A pilot-operated valve opens when a solenoid pin lifts a small closing piece off its hole. Design that closing piece. Datum: the hole's sealing edge, positive into the pressure side.

- Hole: 1.1 mm, sharp-edged, in a floor of quenched and tempered 42CrMo4, 1.2 mm thick. The bore on the pressure side is 5.4 mm and runs to +13.8.
- Pin: 3 mm, flat-ended, on the far side. It rests at -2.4 and advances to -1.6. The first 0.4 mm must be free, the next 0.4 must lift the piece.
- Spring: 5 mm outside, 3.8 inside, fitted length 11 mm, far end at +19.8.
- Oil at 315 bar comes from the spring's side, up to 1.4 l/min, and must reach the hole freely.
- Force to lift: 30 N of pressure and 9 N of spring.
- Shut, it must be practically leak-free, for years of switching.
- 2,000 a year.

A 90 degree cone centres itself on the 1.1 mm edge and seals on a line. To meet the pin, a 0.6 mm needle reaches back through the hole to -2.0, which gives 0.4 mm of lash and 0.4 of lift. At 39 N the needle carries 138 MPa, and it leaves 0.67 mm2 of the hole for oil.

The cone must land square every time, so a 5.35 mm guide, 4.8 mm long, runs in the 5.4 mm bore. That nearly closes the bore, so the oil goes through the piece: a 1.5 mm axial hole from the rear and a 1.2 mm cross hole ahead of the guide. Both pass well over twice the area at the seat.

The guide's rear face, at +8.8, seats the spring, and a 3.5 mm tail centres it.

Line contact and repeated closing call for a hard piece, so it is turned from 100Cr6, hardened and ground. Cone and guide are ground in one holding to keep them concentric.

The part in FreeCAD (millimetres):

```python
"""Pilot cone. A 90 degree cone, whose needle reaches back through the seat to the push pin. The oil passes through its guide. z = 0 is the needle's tip; the hole's sealing edge, the brief's datum, lies at z = 2. stock: left for grinding."""

from math import radians, tan

import FreeCAD as App
import Part
from FreeCAD import Vector

RUN = 0.05  # the guide's clearance in its bore, on the diameter
EDGE = 0.3  # broken edges
DRILL_ANGLE = 118
OUTLET_D = 1.5
PILOT_D = 1.1
PILOT_BORE = 5.4
NEEDLE_D, CONE_AT, CONE_D, CONE_GUIDE, CONE_L, VENT_D, VENT_AT = 0.6, 2, 3.5, (6, 10.8), 12.5, 1.2, 4.6


def turned(*corners):
    """Revolves a half section, given as (diameter, z)."""
    points = [Vector(d / 2, 0, z) for d, z in corners]
    half = Part.Face(Part.makePolygon(points + points[:1]))
    return half.revolve(Vector(0, 0, 0), Vector(0, 0, 1), 360)


def drill_point(d, angle=DRILL_ANGLE):
    return d / 2 / tan(radians(angle / 2))


def blind_hole(d, mouth, depth):
    bottom = mouth - depth
    return turned((0, bottom - drill_point(d)), (d, bottom), (d, mouth), (0, mouth))


stock = 0

needle, guide, apex = NEEDLE_D + stock, PILOT_BORE - RUN + stock, CONE_AT - (PILOT_D + stock) / 2
body = turned(
    (0, 0),
    (needle, 0),
    (needle, apex + needle / 2),
    (CONE_D, apex + CONE_D / 2),
    (CONE_D, CONE_GUIDE[0]),
    (guide - 2 * EDGE, CONE_GUIDE[0]),
    (guide, CONE_GUIDE[0] + EDGE),
    (guide, CONE_GUIDE[1]),
    (CONE_D, CONE_GUIDE[1]),
    (CONE_D, CONE_L - EDGE),
    (CONE_D - 2 * EDGE, CONE_L),
    (0, CONE_L),
)
outlet = blind_hole(OUTLET_D, CONE_L, CONE_L - VENT_AT + OUTLET_D / 2)
vent = Part.makeCylinder(VENT_D / 2, PILOT_BORE, Vector(-PILOT_BORE / 2, 0, VENT_AT), Vector(1, 0, 0))

result = body.cut(outlet).cut(vent)
Part.show(result)
```
